A suction cup hangs on a hollow plunger that slides 7 mm in this upright stem, which also carries the cup's vacuum of up to 88 kPa. The plunger is 4.96 mm in diameter and needs 12 mm of guidance, its head is 5.8 mm across and 3 mm high, and above the head stands a spring 5.5 mm across and 49 mm long as fitted, held down by a hose fitting with an M7 × 1 stud 7 mm long; outside, the stem passes a 10.5 mm hole in a 3 mm bracket that lies 8 to 11 mm above its lower end and must allow height setting. The ejector draws 6 l/min, and 150 stems are needed a year.

Its contents add up to its length: 12 mm of guide, 3 mm of plunger head, 49 mm of spring and 7 mm of stud make 71 mm. I turn it from C360 brass, which cuts cleanly and slides well against a steel plunger, and nickel-plate it.

The lower 12 mm is bored 5 mm and the rest 6 mm. The step between them stops the plunger's head. The guide is also the seal. A 0.02 mm gap all round, 12 mm long, passes about 0.2 l/min at 60 kPa, small beside the ejector's 6 l/min, so no seal ring is needed.

Outside it is 10 mm, threaded M10 × 1 at the foot so that two nuts can clamp the bracket at any height. The M7 thread at the head is 9 mm deep, 2 mm more than the stud, and leaves a 1.5 mm wall.

The model, in OpenSCAD:

```openscad
// Cup stem. M10 x 1 outside at the foot, M7 inside at the head.

$fn = 96;

EDGE = 0.5; // chamfer at the head
FOOT_EDGE = 0.7;
STEM_D = 10;
STEM_L = 71;
STEM_BORE = 6;
STEM_GUIDE = 12;
STEM_TAP = 9;
PLUNGER_D = 5;
STEM_HEAD_THREAD = 7;
eps = 0.01;

module body() {
    r = STEM_D / 2;
    rotate_extrude()
        polygon([
            [0, 0],
            [r - FOOT_EDGE, 0],
            [r, FOOT_EDGE],
            [r, STEM_L - EDGE],
            [r - EDGE, STEM_L],
            [0, STEM_L]
        ]);
}

module stem() {
    difference() {
        body();
        translate([0, 0, -eps])
            cylinder(d = PLUNGER_D, h = STEM_L + 2 * eps);
        translate([0, 0, STEM_GUIDE])
            cylinder(d = STEM_BORE, h = STEM_L - STEM_GUIDE + eps);
        translate([0, 0, STEM_L - STEM_TAP])
            cylinder(d = STEM_HEAD_THREAD, h = STEM_TAP + eps);
    }
}

stem();
```
